A wheel motor and its driver board are to be joined into one unit that bolts to a nylon ankle housing, left or right alike. Angles count from the line to the knee.

- Housing: a round face, 78 across. Five M3 screws come from it on a 66 circle, from 36°; two 3 mm dowels stand at ±72° on the same circle.
- Motor: a base of 40 across, with four M4 threads on a 30 circle from 0°. On its axis an 8 mm magnet holder sticks out toward the board. Three leads, 4.5 apart, come out 25 mm from the axis at 180°.
- Board: four M3 screws on a 47 circle, from 45°. Its transistors give off heat over 11 x 26 mm, 16 mm from the axis at 180°.
- The wheel's torque is 1.6 N m.
- Ten units a year.

The plate has to carry heat away from the board as well as hold the motor, which rules out plastic. A flat disc of 3 mm aluminium, laser-cut to 78 mm, does both and costs little at ten a year. The holes are drilled, tapped and reamed in a jig.

The motor's four M4 screws are countersunk from the board's side. Their seats are 2.2 mm deep, so they just fit in 3 mm and leave a flat face for a heat pad.

A 12 mm hole clears the magnet holder by 2 mm all round. A slot of 16 x 6 passes the three leads in a row.

Housing and board screws go into threads in the plate. The torque is small for them: 1.6 / 0.033 / 5 = 10 N each. The dowel holes are 2.99, so the dowels stay in the plate. All holes are symmetrical about the line to the knee, so one plate serves both legs.

CAD program (CadQuery, mm):

```python
"""Motor plate."""

import math
import cadquery as cq

STATOR_PCD = 30
DRIVER_PCD = 47
LEAD_SLOT = (-25, 0)
LEAD_SLOT_SIZE = (16, 6)
METAL_PRESS = 0.01
ANKLE_R = 39
ANKLE_PCD = 66
ANKLE_DOWEL = 3
ANKLE_DOWEL_WAYS = (72, -72)
MOUNT_T, MOUNT_BORE = 3, 12
STATOR_THREAD, STATOR_CLEARANCE = 4, 4.5


def polar(r, angle):
    return r * math.cos(math.radians(angle)), r * math.sin(math.radians(angle))


ANKLE_DOWELS = [polar(ANKLE_PCD / 2, way) for way in ANKLE_DOWEL_WAYS]

plate = (
    cq.Workplane("XY")
    .circle(ANKLE_R)
    .circle(MOUNT_BORE / 2)
    .pushPoints([LEAD_SLOT])
    .slot2D(*LEAD_SLOT_SIZE, 90)
    .extrude(MOUNT_T)
)

plate = plate.faces(">Z").workplane().polarArray(ANKLE_PCD / 2, 36, 360, 5).hole(3)
plate = plate.faces(">Z").workplane().polarArray(DRIVER_PCD / 2, 45, 360, 4).hole(3)
plate = plate.faces(">Z").workplane().pushPoints(ANKLE_DOWELS).hole(ANKLE_DOWEL - METAL_PRESS)

# Clearance holes with the seat for an ISO 10642 head.
plate = (
    plate.faces("<Z")
    .workplane()
    .polarArray(STATOR_PCD / 2, 0, 360, 4)
    .cskHole(STATOR_CLEARANCE, 2.24 * STATOR_THREAD, 90)
)

result = plate
```
